A horizontal linear module needs a lid over its screw and rails. The moving slider surrounds this lid, which stays still. Heights are from the module's back, widths from its centreline.

- Supports: one plate at each end, 12 mm thick, 500 mm apart over their outer faces. Their tops are flat at 69 high to ±34, then fall to 61.5 at ±48.
- Each plate has M4 threads at ±10, 6 mm from its outer face.
- Slider opening: 98 mm wide. Its floor is 68 high to ±33.5 and falls to 59.5 at the sides; its roof is 73 high to ±35.5 and falls to 64.5.
- The slider must never touch the lid.
- It comes off for greasing with hand tools, while the slider stays in place.
- Both ends are open to the hand.
- Light dust indoors; 200 a year.

Because the slider surrounds the cover, it can't be lifted off. It has to slide out lengthwise, so its section must be constant: an extrusion in 6063-T6, milled to 500 mm and anodised.

The underside matches the end plates, flat in the middle with sloping flanks. The flat part is 3 mm thick and its top is 72 mm high. That leaves 1 mm to the slider's opening above, below and at the sides. The cover spans 476 mm between the plates, and the flanks make it much stiffer than a flat strip of the same thickness.

Four countersunk M4 screws, two at each end, hold it. Their heads don't stand above the surface. Both ends have a 0.3 mm chamfer, since hands reach them.

The model, in FreeCAD:

```python
"""Y cover."""

import FreeCAD as App
import Part
from FreeCAD import Vector

PY = Vector(0, 1, 0)
SIDES = (-1, 1)
CLEARANCE = {2: 2.4, 4: 4.5, 5: 5.5, 6: 6.6, 8: 9}
SUNK_HEAD_D = 8
FLUTE_W = 1.0
FLUTE_DEPTH = 0.4
PLATE_T = 12
COVER_SCREW_X = 10
H = 72
Y_L = 500
COVER_W = 96
COVER_FLAT = 70
COVER_T = 3
COVER_EDGE = 61.5
COVER_BREAK = 0.3  # round both ends, which lie open to the hand
UNDER_COVER = H - COVER_T


def whole(half):
    """An outline from its right half; symmetric."""
    return [*half, *[(-x, y) for x, y in reversed(half) if x]]


def top_flutes(y, *places):
    return [p for x in places for p in ((x + FLUTE_W / 2, y), (x, y - FLUTE_DEPTH), (x - FLUTE_W / 2, y)) if p[0] >= 0]


ROOF = [(COVER_W / 2, COVER_EDGE), (COVER_FLAT / 2 - 1, UNDER_COVER)]
COVER_TOP = [(COVER_W / 2, COVER_EDGE + 2.5), (COVER_FLAT / 2, H)]
COVER = whole([*ROOF[::-1], *COVER_TOP, *top_flutes(H, 32)])


def pairs(x, y, *places):
    return [Vector(side * x, y, z) for side in SIDES for z in places]


length = Y_L
Y_COVER_HOLES = pairs(COVER_SCREW_X, H, PLATE_T / 2, length - PLATE_T / 2)

outline = [Vector(x, y, 0) for x, y in COVER]
part = Part.Face(Part.makePolygon(outline + outline[:1])).extrude(Vector(0, 0, length))
end_edges = [e for e in part.Edges if abs(e.Vertexes[0].Z - e.Vertexes[-1].Z) < 1e-6]
part = part.makeChamfer(COVER_BREAK, end_edges)

d = CLEARANCE[4]
sink = (SUNK_HEAD_D - d) / 2
holes = []
for p in Y_COVER_HOLES:
    holes.append(Part.makeCylinder(d / 2, COVER_T, p - PY * COVER_T, PY))
    holes.append(Part.makeCone(d / 2, SUNK_HEAD_D / 2, sink, p - PY * sink, PY))

for hole in holes:
    part = part.cut(hole)

result = part
Part.show(result)
```
